The outer half of a robot's gesture arm closes the arm over a metal spine and carries a lit inlay. Distances run down the arm from the shoulder axis, heights outward from the hub's face.

The inner half's edge runs from 74 mm above the axis to 418 mm below. Its ends are rounded, over 72 mm at the top and 24 at the tip. It is 142 mm wide at the axis, 114 at 180 and 64 at 345, and 32, 36 and 26 mm high; a tongue on it, 1.1 mm thick and 1.5 high, stands 1.25 mm in from the skin. The spine ends at 274 mm. Its face is at 30 mm, with M3 threads at −24, 48 and 240 and a light strip from 89 to 225. Four screws within a 28 mm circle on the axis must stay reachable. The inlay's light plate seats at 54 mm; 2.5 mm pegs enter at 30 and 256. A hand may pull the tip sideways with 100 N. 1,200 a year.

Posts, a rebate and a smooth outside in one thin shell call for injection moulding. The piece is ABS with a 2.5 mm wall and at least 2° of draft on its long outer sides, painted outside. Each rounded end closes in a small flat without draft, about 17 × 4 mm at the top and 5 × 2 mm at the tip; flats so low, which shrink away from the cavity, still let go.

Its top is cut flat at 54 mm for the light plate. In that flat, a slot of 136 × 30 mm lets the light out, and a 31 mm hole gives access to the shaft's screws. The upper peg fits a 2.7 mm hole. The lower one fits a slot 4.5 mm long down the arm, because shrinkage varies over 226 mm.

Three hollow posts reach down to the spine for countersunk M3 screws. A cross rib ties the last post to the side walls, since the tip's load arrives there.

Round the edge a 1.15 mm skin laps over the tongue with 0.1 mm of play. Bonded there, the halves form a closed box: at 274 mm the pull bends it by 14 N m, about 2 MPa.

CAD program (FreeCAD, mm):

```python
"""Arm outside."""

import math
import FreeCAD as App
import Part
from FreeCAD import Vector


def tan(degrees):
    return math.tan(math.radians(degrees))


MOULDED_WALL = 2.5
ARM_SEAT = 54
HUB_R = 66
ARM_ROWS = [(-74, -71, 71, 8, 63, 2.6, 32), (20, -71, 71, 8, 64, 2.6, 33), (90, -66, 66, 11, 66, 2.6, 35), (180, -57, 57, 13, 65, 2.6, 36),
            (270, -45, 45, 12, 58, 2.5, 33), (345, -32, 32, 9, 45, 2.4, 26), (418, -20, 20, 5, 30, 2.2, 17)]
ARM_DOMES = (72, 24)
SEAT_CORNER_R = 2  # inside the arm, round the light plate's seat
PEG_HOLE = 2.7
PEG_SLOT = 4.5
INLAY_PEGS = [(30, 0), (256, 0)]
LAP_SKIN = 1.15
LAP_PLAY = 0.1
TONGUE_H = 1.5
SPINE_Z = 24
SPINE_T = 6
COVER_POSTS = [(-24, 0), (48, 0), (240, 0)]
ARM_STRIP = (157, 136)
RIB_T = 1.3
SHAFT_ACCESS = 31


def clamped_spline(points, start, end):
    """The cubic spline through the points at parameters 0, 1, 2..., with these derivatives at its ends."""
    last = len(points) - 1
    ratios, slopes = [0], [start]
    for k in range(1, last):
        ratio = 1 / (4 - ratios[-1])
        slopes.append(((points[k + 1] - points[k - 1]) * 3 - slopes[-1]) * ratio)
        ratios.append(ratio)
    slopes.append(end)
    for k in range(last - 1, 0, -1):
        slopes[k] = slopes[k] - slopes[k + 1] * ratios[k]
    after = [p + m * (1 / 3) for p, m in zip(points, slopes)]
    before = [p - m * (1 / 3) for p, m in zip(points, slopes)]
    poles = [points[0], after[0], *(after[k] * 2 - before[k + 1] for k in range(1, last)), before[-1], points[-1]]
    curve = Part.BSplineCurve()
    curve.buildFromPolesMultsKnots(poles, [4] + [1] * (last - 1) + [4], [float(k) for k in range(last + 1)], False, 3)
    return curve.toShape()


def arm_section(x, y0, y1, z1, n, mid, slope):
    """The outline across X at x: y0 to y1 wide at height mid, up to z1 high, of fullness n. It leans in from mid by slope, the draft."""
    y, half, high = (y0 + y1) / 2, (y1 - y0) / 2, z1 - mid
    lean = min(slope * abs(high), 0.6 * half)
    turns = [k * math.pi / 400 for k in range(401)]
    rise = [abs(math.sin(t)) ** (2 / n) if 0 < k < 400 else 0 for k, t in enumerate(turns)]
    fine = [Vector(x, y + (half - lean * r) * math.copysign(abs(math.cos(t)) ** (2 / n), math.cos(t)), mid + high * r) for t, r in zip(turns, rise)]
    run = [0]
    for a, b in zip(fine, fine[1:]):
        run.append(run[-1] + (b - a).Length)
    points = [fine[0]]
    for k in range(1, 12):
        s = run[-1] * k / 12
        i = sum(r <= s for r in run) - 1
        points.append(fine[i] + (fine[i + 1] - fine[i]) * ((s - run[i]) / (run[i + 1] - run[i])))
    points.append(fine[-1])
    start, end = [Vector(0, -lean, way * high).normalize() * (run[-1] / 12) for way in (1, -1)]
    return Part.Wire([clamped_spline(points, start, end), Part.LineSegment(Vector(x, y0, mid), Vector(x, y1, mid)).toShape()])


def domed(row, depth):
    """Rows that close an end over that depth."""
    x, y0, y1, z0, z1, n, mid = row
    return [(x + depth * (1 - math.sqrt(1 - f * f)), y0 * f, y1 * f, mid + (z0 - mid) * f, mid + (z1 - mid) * f, n, mid)
            for f in (0.12, 0.2, 0.3, 0.4, 0.5, 0.6, 0.7, 0.8, 0.87, 0.93, 0.97, 0.99, 1)]


def even(rows, count=36):
    """Rows at even steps, on curves that pass through the given ones and never overshoot them."""
    steps = [math.hypot(b[0] - a[0], max(abs(v - u) for u, v in zip(a[1:5], b[1:5]))) for a, b in zip(rows, rows[1:])]
    rates = [[(v - u) / h for u, v in zip(a, b)] for a, b, h in zip(rows, rows[1:], steps)]
    slopes = [rates[0], *([2 * p * q / (p + q) if p * q > 0 else 0 for p, q in zip(a, b)] for a, b in zip(rates, rates[1:])), rates[-1]]
    out = []
    for i in range(count):
        s, k = i * sum(steps) / (count - 1), 0
        while k < len(steps) - 1 and s > steps[k]:
            s, k = s - steps[k], k + 1
        t, h = s / steps[k], steps[k]
        out.append([(1 + 2 * t) * (1 - t) ** 2 * a + t * (1 - t) ** 2 * h * p + t * t * (3 - 2 * t) * b + t * t * (t - 1) * h * q
                    for a, b, p, q in zip(rows[k], rows[k + 1], slopes[k], slopes[k + 1])])
    return out


def arm_rows(wall=0):
    """The arm's rows with both ends closed; with wall, those of the room inside."""
    rows = [(x, y0 + wall, y1 - wall, z0 + wall, z1 - wall, n, mid) for x, y0, y1, z0, z1, n, mid in ARM_ROWS]
    top, tip = (rows[0][0] + wall, *rows[0][1:]), (rows[-1][0] - wall, *rows[-1][1:])
    return even(domed(top, ARM_DOMES[0] - wall) + rows[1:-1] + domed(tip, wall - ARM_DOMES[1])[::-1])


def arm_body(wall=0):
    """What lies outside the arm's parting line; a room reaches 1 past it."""
    rows = [(*r[:6], r[6] - bool(wall)) for r in arm_rows(wall)]
    near = [(rows[max(k - 1, 0)], rows[min(k + 1, len(rows) - 1)]) for k in range(len(rows))]
    steep = [min(math.hypot(1, (b[2] - a[2]) / (b[0] - a[0])), 4) for a, b in near]
    sections = [arm_section(x, y0, y1, z1, n, mid, tan(2) * s) for (x, y0, y1, _, z1, n, mid), s in zip(rows, steep)]
    return Part.makeLoft(sections, True, False, False, 8)


def edges_on(shape, z):
    return [e for e in shape.Edges if all(abs(p.z - z) < 0.01 for p in e.discretize(6))]


def arm_outside_body(wall=0):
    seat = ARM_SEAT - wall
    body = arm_body(wall).common(Part.makeBox(600, 200, seat, Vector(-100, -100, 0)))
    if wall == MOULDED_WALL:
        body = body.makeFillet(SEAT_CORNER_R, edges_on(body, seat))
    return body


def boss(x, y, top, foot, outside, draft=1):
    """A moulded post along z, thinnest at its top."""
    return Part.makeCone(outside / 2, outside / 2 + (foot - top) * tan(draft), foot - top, Vector(x, y, top))


def slot(x, length, width, z, height):
    """A round-ended slot along x, centred on x and y = 0."""
    r = width / 2
    a, b = x - length / 2 + r, x + length / 2 - r
    outline = Part.Wire([
        Part.LineSegment(Vector(a, -r, z), Vector(b, -r, z)).toShape(),
        Part.Arc(Vector(b, -r, z), Vector(b + r, 0, z), Vector(b, r, z)).toShape(),
        Part.LineSegment(Vector(b, r, z), Vector(a, r, z)).toShape(),
        Part.Arc(Vector(a, r, z), Vector(a - r, 0, z), Vector(a, -r, z)).toShape(),
    ])
    return Part.Face(outline).extrude(Vector(0, 0, height))


def inlay_peg_holes():
    """A hole locates the inlay's upper peg; the lower one lies in a slot, which takes up the mouldings' shrinkage."""
    return [Part.makeCylinder(PEG_HOLE / 2, 8, Vector(*INLAY_PEGS[0], ARM_SEAT - 4)),
            slot(INLAY_PEGS[1][0], PEG_SLOT, PEG_HOLE, ARM_SEAT - 4, 8)]


def cross_rib(x, edge, root):
    """It spreads a post's load to the walls of the arm's outer half."""
    thin, thick = RIB_T / 2, RIB_T / 2 + abs(root - edge) * tan(0.6)
    outline = [(x - thin, edge), (x + thin, edge), (x + thick, root), (x - thick, root), (x - thin, edge)]
    rib = Part.Face(Part.makePolygon([Vector(u, -HUB_R, z) for u, z in outline])).extrude(Vector(0, 2 * HUB_R, 0))
    return rib.common(arm_body(MOULDED_WALL - 0.5))


def parting_points(rise=0):
    """The arm's parting line from the side, as (x, z)."""
    points = [(row[0], row[6] + rise) for row in arm_rows()]
    return [point for before, point in zip([(-1000, 0), *points], points) if point[0] - before[0] > 4]


def seam_outline(inset, count=150):
    """The arm's seam from outside, so far in from the skin."""
    rim = sorted(arm_body().Faces, key=lambda face: face.Area)[-2].OuterWire
    points = [Vector(p.x, p.y, 0) for p in rim.discretize(count + 1)[:count]]
    normals = [(points[(k + 1) % count] - points[k - 1]).cross(Vector(0, 0, 1)).normalize() for k in range(count)]
    curve = Part.BSplineCurve()
    curve.interpolate(Points=[p - n * math.copysign(inset, n.dot(p)) for p, n in zip(points, normals)], PeriodicFlag=True)
    return Part.Face(Part.Wire([curve.toShape()]))


def along_seam(low, high, outer):
    """What lies between two heights over the arm's parting line, so far in from its skin."""
    lower, upper = [[Vector(x, -100, z) for x, z in parting_points(rise)] for rise in (low, high)]
    splines = []
    for points in (lower, upper):
        curve = Part.BSplineCurve()
        curve.interpolate(points)
        splines.append(curve.toShape())
    ends = [Part.makePolygon([lower[end], lower[end] + Vector(out, 0, 0), upper[end] + Vector(out, 0, 0), upper[end]])
            for end, out in ((0, -10), (-1, 10))]
    band = Part.Face(Part.Wire([splines[0], ends[1], splines[1], ends[0]])).extrude(Vector(0, 200, 0))
    return band.common(seam_outline(outer).extrude(Vector(0, 0, ARM_SEAT)))


half = arm_outside_body()
half = half.cut(arm_outside_body(MOULDED_WALL))
half = half.cut(along_seam(-2, TONGUE_H + 2 * LAP_PLAY, LAP_SKIN))
for hole in inlay_peg_holes():
    half = half.cut(hole)
half = half.fuse(cross_rib(COVER_POSTS[-1][0], SPINE_Z + SPINE_T + 6, ARM_SEAT - 1))
for x, y in COVER_POSTS:
    half = half.fuse(boss(x, y, SPINE_Z + SPINE_T, ARM_SEAT - 1, 7.4))
for x, y in COVER_POSTS:
    bore = Part.makeCone(2, 1.7, ARM_SEAT - 1.7 - SPINE_Z, Vector(x, y, SPINE_Z))
    sink = Part.makeCone(1.7, 3.4, 1.7, Vector(x, y, ARM_SEAT - 1.7))
    head = Part.makeCylinder(3.4, 1, Vector(x, y, ARM_SEAT))
    half = half.cut(bore.multiFuse([sink, head]))
half = half.cut(slot(ARM_STRIP[0], ARM_STRIP[1], 30, ARM_SEAT - 5, 6))  # the light comes out here
half = half.cut(Part.makeCylinder(SHAFT_ACCESS / 2, 6, Vector(0, 0, ARM_SEAT - 5)))  # over the shaft's screws

result = half
Part.show(result)
```
